A steering motor's belt pulls hard on a long pulley, more than the motor's own bearing should take. A second bearing sits on the pulley's free end, and this part holds it. The datum is the motor's axis and face, z away from the motor.

- Motor: 73 mm pilot, 2 mm high; M6 threads at (34.8, ±34.8).
- A 10 mm plate lies on the motor's face, with a clear opening 80.6 mm wide round the axis. Motor and part slide 2 mm along x together.
- Bearing: 32 mm outside, from z = 46 to 55, tight on the pulley's end.
- Belt: from z = 18 to 43, leaving toward −x to a pulley 125 mm away.
- Belt pull is 530 N at peak. The motor's front bearing, about 8 mm behind the face, may take 200 N.
- A cover leaves 56 mm of height and 47 mm to each side.
- Eight a year.

By levers, the outer bearing takes 530 × 38.5 / 58.5 = 350 N. The motor keeps 180 N, within its 200.

The two bearings must share one axis, so the part centres on the motor's pilot and not on its screws. It is milled from a block of 6061. The 73.05 mm pilot bore and the 32.02 mm bearing seat both open downward and are cut in one set-up. The bearing is tight on the pulley, so its outer ring slides in this seat.

An 80 mm barrel passes through the plate's opening to reach the pilot. Everything beyond x = −21 is cut away for the belt. A 10 mm foot rests on the plate, and two M6 screws on the side away from the belt clamp it with the motor. The top ends at 55 mm, 1 mm under the cover.

CAD program (OpenSCAD, mm):

```openscad
// Outrigger. About the stepper's axis, open toward the belt. Here z counts from the ground,
// and the motor's face lies at z = 633. It is centred on the stepper's pilot and shifts with it.
// Its bearing takes 350 N of the belt's 530 at peak torque, and leaves the stepper's own 180

$fn = 192;

BOX_Z = [515, 635];
TOP_T = 8;
TOP_Z = BOX_Z[1] + TOP_T;
STEER_MOTOR_Z = 633;
SHAFT_END_Z = 678;
MOTOR_PILOT = 73;
MOTOR_BOLT = 69.6;
// it carries a bearing over the stepper's pulley
OUTRIGGER_D = 80;
OUTRIGGER_MOUTH = -21;
OUTRIGGER_FOOT_T = 10;
STUB_COLLAR = [20, 1];
PRESS = 0.02;
SLIP = 0.04;
BEARING_6002 = [15, 32, 9];  // bore, outer diameter, width
CLEAR_M6 = 6.6;
eps = 0.01;

OUTRIGGER_Z = SHAFT_END_Z + STUB_COLLAR[1];

d = BEARING_6002[1];
w = BEARING_6002[2];
reach = MOTOR_BOLT / 2 + 7;

module rounded_square(size, radius) {
    offset(r = radius)
        square(size - 2 * radius, center = true);
}

module body() {
    translate([0, 0, STEER_MOTOR_Z + 0.3])
        cylinder(d = OUTRIGGER_D, h = OUTRIGGER_Z + w - STEER_MOTOR_Z - 0.3);

    // foot
    translate([0, 0, TOP_Z])
        linear_extrude(OUTRIGGER_FOOT_T)
            rounded_square(2 * reach, 7);
}

difference() {
    body();

    // mouth toward the belt
    translate([-OUTRIGGER_D, -OUTRIGGER_D, STEER_MOTOR_Z])
        cube([OUTRIGGER_D + OUTRIGGER_MOUTH, 2 * OUTRIGGER_D, OUTRIGGER_Z + w - STEER_MOTOR_Z + eps]);

    // motor pilot and room for the pulley
    translate([0, 0, STEER_MOTOR_Z])
        cylinder(d = MOTOR_PILOT + 0.05, h = OUTRIGGER_Z - STEER_MOTOR_Z);

    // bearing seat
    translate([0, 0, OUTRIGGER_Z - eps])
        cylinder(d = d + SLIP - PRESS, h = w + 2 * eps);

    // motor bolts
    for (b = [-1, 1])
        translate([MOTOR_BOLT / 2, b * MOTOR_BOLT / 2, TOP_Z - eps])
            cylinder(d = CLEAR_M6, h = OUTRIGGER_FOOT_T + 2 * eps);
}
```
